This plate rises 50 mm with the turntable of a rack-carrying vehicle. Datum: the lift axis, x forward. 150 a year.

- Below: a nut with a 179.8 mm spigot, 3 mm high, and 20 M6 threads on 195 mm, first at 9°.
- Above: a slewing bearing, bore 180. Its inner ring has matching holes; its outer ring, 218 to 255 mm, must turn free.
- Four guide sleeves from below at (±128, ±106): spigot 39.9 mm, four M5 threads on 52 mm at 45°.
- A reducer from below at (170, 0): case 90, spigot 68, four M6 threads on 80 mm, first at 39°. Its pinion meshes with a gear on the bearing, so this distance must hold.
- A 173 mm cap passes through the middle.
- An M8 × 1 switch at radius 135, -25°; a switch flag on two M5 screws at (172, -59) and (188, -59); a guard round the edge.
- Load: 500 kg, 800 N m of tilt, 390 N m of turning.
- It rises through a 498 mm opening.

The bearing's inner ring and the nut share one screw circle, so I clamp the plate between them. The payload then goes straight through it, and the plate itself only has to carry tilt and turning out to the sleeves. 15 mm of 6061 does that and keeps the moving mass low.

The outline is a six-sided blank, 386 × 304 mm, cut by laser. Its farthest corners stay within 235 mm of the axis and pass the opening.

The rest is milled seats. On top, a 179.9 mm pilot centres the bearing, and the face is sunk 1 mm more under the outer ring. The pilot and the reducer's 68 mm bore are cut in one set-up, since they fix the gears' centre distance. Underneath are a 180 mm recess for the nut, four 40 mm bores for the sleeves and a 6 mm deep seat for the reducer, which leaves 9 mm under its screws.

The 175 mm middle bore clears the cap by 1 mm all round. Four 9 mm holes clamp the plate to the mill, and six M4 threads in its edges take the guard.

The model, in CadQuery:

```python
"""Lift plate."""

import math
import cadquery as cq

CAP_WAIST = 173  # the cap's diameter where the raised lift plate passes
SERVO_SWING = 6
REDUCER_D = 90
REDUCER_PILOT = 68
REDUCER_PCD = 80
MODULE = 2.5
RING_TEETH = 117
TURN_TEETH = 19
TURN_DRIVE_X = MODULE * (RING_TEETH + TURN_TEETH) / 2
RELIEF = 1
TURN_BORE = 180
TURN_RACE = 218
TURN_D = 255
TURN_INNER_PCD = 195
TURN_HOLES = 20
SPIGOT_H = 2
ZERO_R = 135
ZERO_ANGLE = -25
PLATE_T = 15
PLATE_END = 162
PLATE_HALF = 152
PLATE_NOSE = TURN_DRIVE_X + 54
REDUCER_SEAT = 6
PLATE_BORE, PILOT_PLAY = CAP_WAIST + 2, 0.1
PLATE_CLAMPS = [(x, y) for x in (-60, 60) for y in (-136, 136)]  # they hold it on the mill
NUT_SPIGOT = 3
GUIDES = [(x, y) for x in (-128, 128) for y in (-106, 106)]
SLIDER_PCD = 52
SLIDER_PILOT = 40
SWITCH_X = 180
FLAG_SCREWS = [(SWITCH_X + x, -59) for x in (-8, 8)]
PITCH = {3: 0.5, 4: 0.7, 5: 0.8, 6: 1, 8: 1.25, 16: 2}
CORE = {3: 2.5, 4: 3.3, 5: 4.2, 6: 5, 8: 6.8, 16: 14}
CLEAR = {3: 3.4, 4: 4.5, 5: 5.5, 6: 6.6, 8: 9}


def polar(r, angle):
    return r * math.cos(math.radians(angle)), r * math.sin(math.radians(angle))


def circle_of(pcd, count, start=0):
    return [polar(pcd / 2, start + k * 360 / count) for k in range(count)]


def shifted(points, dx, dy=0):
    return [(x + dx, y + dy) for x, y in points]


def round_each(centres, points):
    return [p for x, y in centres for p in shifted(points, x, y)]


def side_face(x, y, normal):
    """A workplane at half the plate's thickness, facing outwards."""
    return cq.Workplane(cq.Plane((x, y, PLATE_T / 2), (0, 0, 1), normal))


def tapped(body, d, depth, places):
    """Blind threads, drilled two and a half pitches deeper."""
    for place in places:
        body = body.copyWorkplane(place).cboreHole(CORE[d], d, depth, depth + 2.5 * PITCH[d])
    return body


TURN_INNER = circle_of(TURN_INNER_PCD, TURN_HOLES, 9)
SLIDER_HOLES = circle_of(SLIDER_PCD, 4, 45)
SLIDER_SCREWS = round_each(GUIDES, SLIDER_HOLES)
TURN_AXIS, TURN_MOUNT = [(TURN_DRIVE_X, 0)], shifted(circle_of(REDUCER_PCD, 4, 45 - SERVO_SWING), TURN_DRIVE_X)


def plate_outline():
    side = [(PLATE_NOSE, 70), (PLATE_END, PLATE_HALF), (-PLATE_END, PLATE_HALF)]
    return side + [(x, -y) for x, y in reversed(side)]


GUARD_THREAD = 9
GUARD_SCREWS = [
    place
    for s in (-1, 1)
    for place in (
        side_face(PLATE_NOSE, s * 40, (1, 0, 0)),
        side_face(0, s * PLATE_HALF, (0, s, 0)),
        side_face(-PLATE_END, s * 15, (-1, 0, 0)),
    )
]
SEAT_D, RELIEF_D, PILOT_D, PILOT_LEAD, NUT_SEAT = TURN_D + 3, TURN_RACE - 4, TURN_BORE - PILOT_PLAY, 0.3, NUT_SPIGOT + 0.5


def make_lift_plate():
    """Its pilot in the turn bearing's bore and its bore for the reducer hold the centre distance of the turn gears."""
    # the plate, drawn on its top face
    plate = (
        cq.Workplane("XY", origin=(0, 0, PLATE_T))
        .polyline(plate_outline())
        .close()
        .extrude(-PLATE_T)
        .edges("|Z")
        .fillet(20)
    )

    # bearing seat, with a relief around it and the pilot inside
    plate = (
        plate.pushPoints([(0, 0)])
        .circle(SEAT_D / 2)
        .circle(PILOT_D / 2)
        .cutBlind(-SPIGOT_H)
        .pushPoints([(0, 0)])
        .circle(SEAT_D / 2)
        .circle(RELIEF_D / 2)
        .cutBlind(-(SPIGOT_H + RELIEF))
        .faces(cq.selectors.NearestToPointSelector((0, 0, PLATE_T)))
        .edges()
        .chamfer(PILOT_LEAD)
    )

    # main bore and slider pilots, with a chamfer of 0.5 at their lower mouths
    plate = (
        plate.pushPoints([(0, 0)])
        .hole(PLATE_BORE)
        .cut(cq.Workplane("XY").circle(TURN_BORE / 2).extrude(NUT_SEAT))
        .pushPoints(GUIDES)
        .hole(SLIDER_PILOT)
        .faces("<Z")
        .edges("%CIRCLE")
        .filter(lambda e: e.IsClosed())
        .chamfer(0.5)
    )

    # reducer seat and pilot
    reach = REDUCER_PILOT / 2 + 2
    pilot_mouth = cq.selectors.BoxSelector(
        (TURN_DRIVE_X - reach, -reach, REDUCER_SEAT - 1),
        (TURN_DRIVE_X + reach, reach, REDUCER_SEAT + 1),
        boundingbox=True,
    )
    plate = (
        plate.cut(cq.Workplane("XY").pushPoints(TURN_AXIS).circle(REDUCER_D / 2 + 1).extrude(REDUCER_SEAT))
        .pushPoints(TURN_AXIS)
        .hole(REDUCER_PILOT)
        .edges(pilot_mouth)
        .chamfer(0.5)
    )

    # screw and pin holes
    plate = (
        plate.pushPoints(PLATE_CLAMPS)
        .hole(CLEAR[8])
        .pushPoints(TURN_INNER + TURN_MOUNT)
        .hole(CLEAR[6])
        .pushPoints(SLIDER_SCREWS)
        .hole(CLEAR[5])
        .pushPoints([polar(ZERO_R, ZERO_ANGLE)])
        .hole(8)
        .pushPoints(FLAG_SCREWS)
        .hole(5)
    )
    return tapped(plate, 4, GUARD_THREAD, GUARD_SCREWS)


result = make_lift_plate()
```
